At the tip of every arm of a crop-spraying drone sits a lamp, and this part closes the arm's tube and carries it. The tube is 50 mm outside and 46 mm inside, and an M3 screw comes up through its underside 11 mm from the end; beyond the end go a round lamp board, 52 mm across with two M2.5 screws 44 mm apart and a 3.5 mm cable from inside the tube, and a clear lens, 62 mm outside with a 58 mm mouth, which is to be glued on. Loads are only vibration and knocks in transport, the air is full of pesticide mist, and the yearly need is 1,200.

The load is small, so nylon is strong enough, and it sets up no corrosion against the tube. The walls are thick enough to take threads, and a moulding would sink there, so I turn the part from black nylon tube.

A plug 45.8 mm across enters the arm by 17 mm. Its wall is 6.9 mm thick, which gives the M3 screw its thread at 11 mm. A flange 62 mm across and 10 mm thick covers the tube's end and matches the lens outside.

In front of the flange, a seat 57.6 mm across and 4 mm high centres the lens, with 0.2 mm all round for glue. The board lies on the seat's front face, inside the lens. Two M2.5 threads, 8 mm deep, hold it.

The 32 mm bore lets the cable through with its connector and leaves plenty of wall round the board's screws.

The model, in build123d:

```python
"""Lamp holder. The tube's end is z = 0; +z points out of the tube and +x down."""

from build123d import *

PITCH = {2.5: 0.45, 3: 0.5, 4: 0.7, 5: 0.8, 6: 1, 8: 1.25, 10: 1.5}  # ISO metric coarse
LEAD_IN = 0.5
GLUE_GAP = 0.2
TUBE_END_R = 1428
TUBE_D, TUBE_BORE = 50, 46
LAMP_D, LAMP_PLUG_L, LAMP_FLANGE, LAMP_RIM, LAMP_BORE = 62, 17, 10, 14, 32
HOLDER_SCREW_R = TUBE_END_R - 11  # the M3 screw, up through the tube's underside
LENS_WALL = 2
LAMP_TAP = 8
LAMP_SCREWS = [(0, -22), (0, 22)]
DOWN = (Align.CENTER, Align.CENTER, Align.MAX)


def turned(outline, mode=Mode.ADD):
    """Revolves (diameter, height) corners about z."""
    with BuildSketch(Plane.XZ, mode=Mode.PRIVATE) as half:
        Polygon(*[(d / 2, z) for d, z in outline], align=None)
    revolve(half.sketch, Axis.Z, mode=mode)


def drilled(plane, places, d, depth):
    with Locations(*[plane.location * Pos(*place) for place in places]):
        Cylinder(d / 2, depth, align=DOWN, mode=Mode.SUBTRACT)


def tapped(plane, places, d, depth):
    """Blind threads, drilled three pitches deeper."""
    drilled(plane, places, d, depth)
    drilled(plane, places, d - PITCH[d], depth + 3 * PITCH[d])


LENS_SEAT_D = LAMP_D - 2 * LENS_WALL - 2 * GLUE_GAP

plug = TUBE_BORE - GLUE_GAP
with BuildPart() as holder:
    turned([(LAMP_BORE, -LAMP_PLUG_L), (plug - 2, -LAMP_PLUG_L), (plug, 1 - LAMP_PLUG_L), (plug, 0), (LAMP_D - 4, 0), (LAMP_D, 2), (LAMP_D, LAMP_FLANGE), (LENS_SEAT_D, LAMP_FLANGE), (LENS_SEAT_D, LAMP_RIM - LEAD_IN),
            (LENS_SEAT_D - 1, LAMP_RIM), (LAMP_BORE, LAMP_RIM)])
    tapped(Plane.XY.offset(LAMP_RIM), LAMP_SCREWS, 2.5, LAMP_TAP)
    drilled(Plane.YZ.offset(TUBE_D / 2), [(0, HOLDER_SCREW_R - TUBE_END_R)], 3, TUBE_D / 2)

result = holder.part
```
